The electronics box of our robot is an open pan of 1.5 mm aluminium sheet, 350 x 340 mm outside. Its bare wall tops cannot seal or hold a lid. Design the part that gives them a sealing face and threads.

All distances are from the outside of the walls. A foam strip lies from 3.5 mm inside to 4.5 mm outside, and is squeezed from 3 to 2 mm. The lid has eight M4 hand screws, 10 mm outside the walls, at the four corners and the middle of each side, with 8 mm spacers round them. Its skirt hangs down with its inner face 21.5 mm out.

The lid comes off often, to reach fuses. Dust and rain must stay out. Units up to 170 x 130 mm go in from above. Quantity: three a year.

Foam needs one flat, unbroken face, so the rim is a single frame rather than four flanges with gaps at the corners. It is laser cut from 2 mm 5052, which welds to the aluminium walls.

It reaches from 4 mm inside the walls to 18 mm outside: 386 x 376 mm overall, with a 342 x 332 mm opening. That backs the foam fully, with 0.5 mm to spare at its inner edge, and still lets the units in. The outer edge stays 3.5 mm inside the lid's skirt.

Two millimetres would hold fewer than three turns of an M4 thread, too few for screws that are opened often. The eight holes are therefore drilled to 5.4 mm for pressed-in steel nuts. Their centres are 8 mm from the edge, so about 4 mm of sheet is left beyond each nut's body.

The part in build123d (millimetres):

```python
"""Chamber rim."""

from build123d import *

CLINCH = {4: (5.4, 7.9), 5: (6.4, 8.7)}  # self-clinching nut: hole, body
CHAMBER_SIZE = (350, 340, 100)
CHAMBER_RIM = (-4, 18)
CHAMBER_RIM_T = 2
LID_SCREWS = [(x * (CHAMBER_SIZE[0] / 2 + 10), y * (CHAMBER_SIZE[1] / 2 + 10)) for x in (-1, 0, 1) for y in (-1, 0, 1) if x or y]


def chamber_band(inner, outer):
    """A frame round the chamber, between two distances from its walls' outside."""
    with BuildSketch() as frame:
        RectangleRounded(CHAMBER_SIZE[0] + 2 * outer, CHAMBER_SIZE[1] + 2 * outer, 6)
        RectangleRounded(CHAMBER_SIZE[0] + 2 * inner, CHAMBER_SIZE[1] + 2 * inner, 3, mode=Mode.SUBTRACT)
    return frame.sketch


with BuildPart() as frame:
    extrude(chamber_band(*CHAMBER_RIM), amount=CHAMBER_RIM_T)
    with Locations(*LID_SCREWS):
        Hole(CLINCH[4][0] / 2)

result = frame.part
```
